The front of the grinding wheel's guard needs a door through which a 350 mm wheel can be changed. It may open only with a key.

All positions are from the spindle's axis, seen from the front.

- The guard's rim is 400 wide outside, with its top 190 up and top corners of radius 8. Its right side ends 84 below the axis, its left one 50 below. The back plate reaches 95 below.
- The spindle's end turns 6 behind the rim's front edge.
- Hinge pins stand 207 to the left, at 10 below and 125 above; they allow 120°.
- A lug inside the right wall, 50 up, reaches from 186 to 196. The key latch has a 16 mm barrel, and its cam reaches 24 from the barrel's axis.

Water and grit strike the inside. Build rate: 60 a year.

With only 6 mm between the rim's edge and the turning spindle, nothing should stand inward near the middle. A flat plate meets that, and it needs only a laser. I take 4 mm S235, to which the hinges are welded before painting.

The plate is 400 × 285 and follows the rim at the top and sides. It goes down to 95 below the axis, level with the back plate. It thus also covers the wheel's face where the rim's sides end earlier. When it is open, the whole front of the guard is free for the wheel.

The door weighs 3.6 kg. Its middle lies 207 from the hinge pins, so the two hinges, 135 apart, each take 35 N × 207 / 135 = 54 N sideways.

The latch's hole of 16.5 sits 171 to the right and 50 up. From there the cam reaches 195, and grips 9 of the lug's 10 mm. A hole of 16 would leave the 16 mm barrel no room, and paint narrows it by another 0.1 to 0.2. At 16.5 the barrel still has 0.3 to 0.4 of room in the painted door.

The model, in CadQuery:

```python
"""Guard door. z is the spindle's axis and runs forward from the wheelhead's nose; the rim's front edge lies at 158."""

import cadquery as cq

GUARD_X = 200
GUARD_BOTTOM = -95
GUARD_TOP = 190
GUARD_FRONT = 158
GUARD_SHEET = 4
GUARD_LATCH = (GUARD_X - 29, 50, GUARD_FRONT + GUARD_SHEET)

door = (
    cq.Workplane("XY", origin=(0, GUARD_BOTTOM, GUARD_FRONT))
    .box(2 * GUARD_X, GUARD_TOP - GUARD_BOTTOM, GUARD_SHEET, centered=(True, False, False))
    .edges("|Z and <Y")
    .fillet(2)
    .edges("|Z and >Y")
    .fillet(2 * GUARD_SHEET)
    .faces(">Z")
    .workplane(origin=GUARD_LATCH)
    .hole(16.5)  # for the latch's barrel of 16, with room for paint
)

result = door
```
